- Lifts one corner of a toy quadcopter, turning anticlockwise seen from above. Two of the four rotors use it: 100,000 a year.
- About 30 g of thrust at 5,000 rpm in hover, for no more than 3.5 mN m. Top speed 7,600 rpm.
- It fits over a nylon spigot. Heights are from the spigot's shoulder: 12.9 mm tall, 3.5 mm across at the foot and 3.25 mm at the top, with a flat 1.25 mm from the axis above 9.9 mm.
- The spigot's top takes a 1.4 x 6 mm tapping screw.
- A lightly pressed cross pin lies through the spigot at 4 mm and must not escape.
- A motor housing beside the axis reaches 2.7 mm high. A guard surrounds the outer side. Its middle strut slopes up and outward, and is at 71 mm radius where it is 12.9 mm high.
- It hits furniture and fingers.
- Customers replace it, and must be able to tell it from the clockwise kind.

Thrust for little power calls for a large, slow disc: 3.5 mN m at 5,000 rpm is only 1.8 W. Two blades reach 62.3 mm from the axis, which leaves about 8.7 mm to the guard, measured level.

The blades are widest at 21 mm radius, with a 22 mm chord in plan that drops 7.7 mm. Toward the tip they narrow to 11.1 mm, where the round corners begin, and flatten, because the air meets them faster there. Thickness runs from 2.1 mm at the hub to 0.8 mm at the tip. Their lowest point is still about 5 mm higher than the top of the motor housing.

I mould it in polypropylene, which bends in a crash. Edges are at least 0.7 mm thick, measured square to the blade, so that they fill. The tips reach 50 m/s at top speed, where sharp edges and square corners can cut a finger. So the edges are fully round, with a radius of at least 0.35 mm, and the tips' corners have one of 2 mm in plan. The tips' ends are rounded like the edges, down to a flat less than 0.4 mm high.

The hub runs down to 0.1 mm above the shoulder, and so shuts the cross pin in. A flat in its bore takes the torque, which leaves the screw only the lift. The screw's head sits in a recess.

One raised dot under each blade marks the anticlockwise kind.

The model, in CadQuery:

```python
"""Propeller B. The spigot's shoulder is at z = 12.5 (COLLAR_TOP), and the axis is z."""

import math
import cadquery as cq

FINE_DRAFT = 0.6  # ribs, bosses and bores
SMALL_SCREW = 1.4
CLEAR = {SMALL_SCREW: 1.6}
PIP_D = 1.2
PIP_H = 0.35
COLLAR_TOP = 12.5
SPIGOT_D = 3.5
SPIGOT_TOP = 25.4
FLAT_X = 1.25
FLAT_FROM = 22.4
HUB_TOP, HUB_D, HUB_CROWN_D, HUB_SEAT, BLADE_Z = 29, 5.2, 7, 26.6, 28.1
BLADE = [(2.2, 1.9, -1.9, 0.8, 2.1), (6, 2.4, -3.6, 1.6, 2), (11, 2.6, -9.5, 4.2, 1.5), (16, 2.6, -16.5, 6.8, 1.2), (21, 2.6, -19.5, 7.7, 1.1), (27, 2.6, -18.8, 7.1, 1),
         (34, 2.5, -16.9, 6.1, 1), (41, 2.4, -14.8, 5.1, 0.9), (48, 2.3, -12.7, 4.1, 0.9), (55, 2.2, -10.6, 3.2, 0.8), (62, 2, -8.4, 2.4, 0.8)]
BLADE_EDGE, CAMBER = 0.7, 0.04
TIP_ROUND, TIP_STEPS = 2, (3, 1.8, 1.2, 0.7, 0.35, 0.15, 0.04)  # radius of the tip's corners in plan; its sections, by their distance from the end


def lean(height, angle=FINE_DRAFT):
    return abs(height) * math.tan(math.radians(angle))


def post(d, root, tip, angle=FINE_DRAFT):
    """A drafted round along z, d across at its tip and wider at its root: a boss, or a cored hole."""
    cone = cq.Solid.makeCone(d / 2 + lean(tip - root, angle), d / 2, abs(tip - root),
                             cq.Vector(0, 0, root), cq.Vector(0, 0, tip - root))
    return cq.Workplane(obj=cone)


def peg(d, root, tip, lead=0.3):
    """A drafted round with a lead-in at its tip."""
    r, back = d / 2, math.copysign(lead, root - tip)
    return turned([(0, root), (r + lean(tip - root), root), (r + lean(lead), tip + back), (r - lead, tip), (0, tip)])


def turned(profile):
    """A body of revolution about z through (r, z)."""
    return cq.Workplane("XZ").polyline(profile).close().revolve(360, (0, 0, 0), (0, 1, 0))


def pip(at, root, face):
    """A dot that stands down from a face."""
    return post(PIP_D, root, face - PIP_H, angle=5).translate((*at, 0))


def spigot(play):
    """The nylon spigot with its driving flat; with play, the propeller's bore."""
    flat_from = FLAT_FROM + 4 * play
    flat = cq.Workplane("XY", origin=(FLAT_X + play, 0, flat_from)).box(
        2, SPIGOT_D + 1, SPIGOT_TOP - flat_from, centered=(False, True, False))
    return peg(SPIGOT_D - 0.25 + 2 * play, COLLAR_TOP, SPIGOT_TOP).cut(flat)


def camber_line(row):
    """Trailing edge, middle and leading edge of a blade's section, as y, z."""
    _, lead, trail, drop, _ = row
    return (trail, BLADE_Z - drop), ((lead + trail) / 2, BLADE_Z - drop / 2 + CAMBER * (lead - trail)), (lead, BLADE_Z)


def blade_section(row):
    """A blade's section with fully round edges; near the tip it narrows with the round corners, and thins with the round end."""
    left, edge = min(TIP_ROUND, BLADE[-1][0] - row[0]), max(BLADE_EDGE, row[4] - 0.8) / 2
    corner = math.sqrt(TIP_ROUND ** 2 - (TIP_ROUND - left) ** 2)
    nose = min(edge * TIP_ROUND / corner, corner)  # a section cuts the corner's edge aslant, which draws its round out
    high = math.sqrt(edge ** 2 - max(0, edge - left) ** 2)
    trail, middle, lead = (cq.Vector(row[0], *at) for at in camber_line(row))
    line = cq.Edge.makeThreePointArc(trail, middle, lead)
    rise = cq.Vector(0, 0, row[4] / 2 * high / edge)
    inward, ends = (TIP_ROUND - corner + nose) / line.Length(), []
    for t, side in ((inward, -1), (1 - inward, 1)):
        at, along = line.positionAt(t), line.tangentAt(t)
        up = cq.Vector(0, -along.z, along.y) * high
        ends.append((at + up, at - up, along * (side * nose * 4 / 3)))
    (a, b, back), (c, d, forth) = ends
    return cq.Wire.assembleEdges([
        cq.Edge.makeThreePointArc(a, middle + rise, c),
        cq.Edge.makeBezier([c, c + forth, d + forth, d]),
        cq.Edge.makeThreePointArc(d, middle - rise, b),
        cq.Edge.makeBezier([b, b + back, a + back, a]),
    ])


tip_rows = [[tip + (inner - tip) * left / (BLADE[-1][0] - BLADE[-2][0]) for inner, tip in zip(*BLADE[-2:])] for left in TIP_STEPS]
sections = [blade_section(row) for row in (*BLADE[:-1], *tip_rows)]
low = COLLAR_TOP + 0.1

propeller = turned([
    (0, low), (HUB_D / 2 - 0.1, low), (HUB_D / 2 + 0.05, HUB_SEAT - 1.2), (HUB_CROWN_D / 2, HUB_SEAT + 0.5),
    (HUB_CROWN_D / 2 + 0.02, BLADE_Z), (HUB_CROWN_D / 2 - 0.05, HUB_TOP), (0, HUB_TOP),
]).faces(">Z").edges().fillet(0.4)

blade = cq.Workplane(obj=cq.Solid.makeLoft(sections))
propeller = propeller.union(blade).union(blade.rotate((0, 0, 0), (0, 0, 1), 180))

pip_row = BLADE[2]
_, (pip_y, pip_z), _ = camber_line(pip_row)
for s in (-1, 1):
    propeller = propeller.union(pip((s * pip_row[0], s * pip_y), pip_z, pip_z - pip_row[4] / 2))

propeller = propeller.cut(spigot(0.06))  # the flat carries the torque, so that the screw, which locks in the thread it forms, takes only the lift
propeller = propeller.cut(
    cq.Workplane("XY", origin=(0, 0, SPIGOT_TOP)).circle(CLEAR[SMALL_SCREW] / 2).extrude(HUB_TOP - SPIGOT_TOP)
)
propeller = propeller.cut(post(3.4, HUB_TOP, HUB_SEAT, angle=5))

result = propeller
```
